Design the spring that sets the slip torque of an overload hub. It pushes between two flat steel faces. One is a plate 127 mm in diameter. The other is a seat 76 mm in diameter, with a centring lip of 68.4 mm that stands 2.5 mm proud into the spring.

Adjusting bolts close the gap by anything from zero to 3.2 mm and then stop. Over that stroke we want force from 1.6 kN or less up to at least 7.8 kN, with some reserve because the friction coefficient isn't certain. It must never go flat or touch the lip hard. Free height can be up to 10 mm. The load is nearly steady, with a few resettings a year, in dry dust. Quantity: 5,000 a year.

Big force, short stroke and 10 mm of height point to a single disc spring. It is 120.6 mm outside, with its rim on the large plate, and 70 mm in the bore, with its inner edge on the small seat.

At 2.9 mm thick with a 4.3 mm cone, I estimate 1.4 kN at 0.2 mm and 9.5 kN at 3.2 mm, to be measured. At the stop 1.1 mm of cone remains. The bore closes by about 0.7 mm as the cone flattens, which still leaves 0.9 mm on diameter over the lip.

The blank is stamped from spring steel strip, coned and hardened. Stress at the bore is very high, an estimated 2,200 MPa in compression, so the spring is pressed flat once to set it; the 4.3 mm is what remains afterwards. The bearing edges and bore are rounded to 0.3 mm so that they don't cut into the plates.

The model, in build123d:

```python
"""Disc spring."""

from build123d import *

SPRING_OD = 120.6
SPRING_ID = 70
SPRING_T = 2.9
SPRING_CONE = 4.3         # as left by presetting
SPRING_ROLL = 0.8         # the upper rim, as the blanking die rolls it
SPRING_ROUND = 0.3        # the bearing edges and the bore, rounded in the barrel
SPRING_H = SPRING_T + SPRING_CONE

with BuildPart() as spring:
    with BuildSketch(Plane.XZ) as section:
        with BuildLine():
            Polyline((SPRING_OD / 2, 0), (SPRING_OD / 2, SPRING_T),
                     (SPRING_ID / 2, SPRING_H), (SPRING_ID / 2, SPRING_CONE), close=True)
        make_face()
        bearing_rim, upper_rim, *bore = sorted(section.vertices(), key=lambda v: (-v.X, v.Y))
        fillet([bearing_rim, *bore], SPRING_ROUND)
        fillet(upper_rim, SPRING_ROLL)
    revolve(axis=Axis.Z)

result = spring.part
```
